A wash-water pipe runs along each side of a crawler's hull, and this small support carries it above a ledge.

- The pipe is aluminium, 20 across, straight here, and permanently fixed.
- Measured from the pipe's axis, the ledge's surface is 27.4 straight below and falls outward at 10.8 degrees. It is 1.5 mm aluminium sheet, and its bends lie about 31 to either side.
- Water at 1 MPa pushes the pipe lengthwise with about 200 N. One support should bear all of it if the others let go.
- Wet and muddy; the pipe gets knocked.
- Two stand on each side of the robot: 160 a year.

Pipe and ledge are both aluminium and stay together for good, so the support is welded to the pipe and to a pad on the ledge, and 5052-H32 plate suits all. It is a flat laser-cut piece that stands across the pipe.

The lengthwise push bends it over its thin direction, and this sets the thickness. With 8 mm and a foot 19 wide, the whole 200 N on a lever of 24.4 gives 4,880 / 203 mm³ = 24 MPa.

The bare ledge can't bear this push. At its surface the lever is 29, and a foot that stands right on it hands 200 x 29 = 5,800 N mm to the 1.5 mm sheet before and behind it; even if 40 of the sheet's width helps, that is 5,800 / (2 x 40 x 1.5² / 6) = 193 MPa, and 5052 yields at about 90 beside a weld. So the foot ends 5 above the ledge, and stands in the middle of a 5 mm pad of 5052-H32, 40 across the ledge and 90 along it, welded all round. The pad's long sides load the sheet with at most 3 x 5,800 / 90² = 2.15 N/mm, 10 from the bends. Even if the bends turn like hinges, that bends the sheet with no more than 2.15 x 10 / 0.375 = 57 MPa. The designer of the hull's sides is asked for the pads, one under each support, and for a move of the front support on each side by 50 to the rear: the ledge's front end is cut aslant, and the pad needs the room.

The top is a closed ring, 34 outside, with a hole of 20.4. The pipe slides through and stays in place while it is welded, and a knock from any side meets metal and not only the weld. The foot is cut at the ledge's own slope, so it stands flat without filing. It lands in the middle of the pad, over the middle third of the ledge.

The part in build123d (millimetres):

```python
"""Pipe stand. Its origin lies on the pipe's axis, x outward."""

import math
from build123d import *

def outline(*corners):
    """A flat shape through corners (u, v) or (u, v, radius)."""
    if sum(a[0] * b[1] - a[1] * b[0] for a, b in zip(corners, corners[1:] + corners[:1])) < 0:
        corners = corners[::-1]
    face = Face(Wire.make_polygon([c[:2] for c in corners]))
    for u, v, r in [c for c in corners if len(c) > 2]:
        face = face.fillet_2d(r, [face.vertices().sort_by_distance((u, v, 0))[0]])
    return face


def beside(a, b, share, offset):
    """The point a share of the way from a to b, moved to the left of that line."""
    length = math.dist(a, b)
    return (a[0] + (b[0] - a[0]) * share - (b[1] - a[1]) * offset / length, a[1] + (b[1] - a[1]) * share + (b[0] - a[0]) * offset / length)


SKIN = 1.5
HULL_Z = 380
LEVELS = (HULL_Z, 497, 509, 580)  # floor, top of the walls, foot of the slopes, deck
HULL_HALF = (366, 366, 303, 242)  # inside, at each level
PIPE_D = 20
PIPE_X = 334
PIPE_Z = 532
STAND_T = 8
PAD_T = 5  # the pad between foot and ledge, a piece of its own, spreads the load over the thin sheet

foot = [beside((HULL_HALF[2], LEVELS[2]), (HULL_HALF[1], LEVELS[1]), share, SKIN + PAD_T) for share in (0.35, 0.65)]
(u0, v0), (u1, v1) = [(x - PIPE_X, z - PIPE_Z) for x, z in foot]
with BuildPart() as p:
    with BuildSketch():
        add(outline((u0, v0), (u1, v1), (u1, 0), (u0, 0)))
        Circle(PIPE_D / 2 + 7)
        Circle(PIPE_D / 2 + 0.2, mode=Mode.SUBTRACT)
    extrude(amount=STAND_T / 2, both=True)

result = p.part
```
